At the foot of a desk's shelf tower, this part carries 11.5 kg of binders and helps to hold the tower square. It fits between two pairs of 20 mm square steel legs, with 755 mm between the pairs' facing sides; the legs of a pair are 240 mm apart on centres. A 20 mm wide rail runs lengthwise under its middle, with an M6 bolt rising 10 mm above the rail at mid-length. Each leg has an 8 mm hole, lengthwise, 7.5 mm above the rail's top. The part may be up to 265 mm wide, like the desktop above it. It is used in dry rooms, is assembled at home with hand tools, and 30,000 are needed a year.

To hold the tower square, the board must press against all four legs, so its finished length is the full 755 mm between them. A screw through each leg into the board's end then clamps the two together.

It is 15 mm melamine-faced MDF, which puts the legs' holes at mid-thickness. The core is sawn to 258 x 753 mm and banded with 1 mm ABS, making 260 mm of width, flush with the legs' outer sides.

The end screws are 7 x 50 mm. After the 20 mm leg and the band, 29 mm is left in the core, and the 5 mm pilot holes are 33 mm deep so the tips don't bottom. Their centres are only 9 mm from the core's long edges, so the screws must be tightened lightly to avoid splitting it.

The rail's bolt goes into a screw-in insert at the centre, in a hole 8 mm wide and 11.5 mm deep that doesn't break the upper face.

CAD program (CadQuery, mm):

```python
"""Bottom board."""

import cadquery as cq

BOARD, OVERHANG = 15, 2.5
BAND = 1
SIDE_W, SIDE_D = 265, 800
INSERT_HOLE = 8
INSERT_DEPTH = 11.5
EDGE_PILOT, EDGE_DEPTH = 5, 33  # for the 7 x 50 screws
TUBE = 20
TOWER_W, TOWER_D = (size - 2 * OVERHANG for size in (SIDE_W, SIDE_D))
TOWER_L = TOWER_D - 2 * TUBE
SHELF_SPAN = TOWER_W - TUBE

piece = (
    cq.Workplane("XY")
    .box(TOWER_W - 2 * BAND, TOWER_L - 2 * BAND, BOARD, centered=(True, True, False))
    .cut(cq.Workplane("XY").circle(INSERT_HOLE / 2).extrude(INSERT_DEPTH))
)

# Pilot hole with its drill point, running along +Y
pilot = (
    cq.Workplane("XY")
    .polyline([
        (0, 0),
        (EDGE_PILOT / 2, 0),
        (EDGE_PILOT / 2, EDGE_DEPTH),
        (0, EDGE_DEPTH + 0.3 * EDGE_PILOT),
    ])
    .close()
    .revolve(360, (0, 0), (0, 1))
)

for x in (-1, 1):
    edge_hole = pilot.translate((x * SHELF_SPAN / 2, -(TOWER_L / 2 - BAND), BOARD / 2))
    piece = piece.cut(edge_hole).cut(edge_hole.mirror("XZ"))

result = piece
```
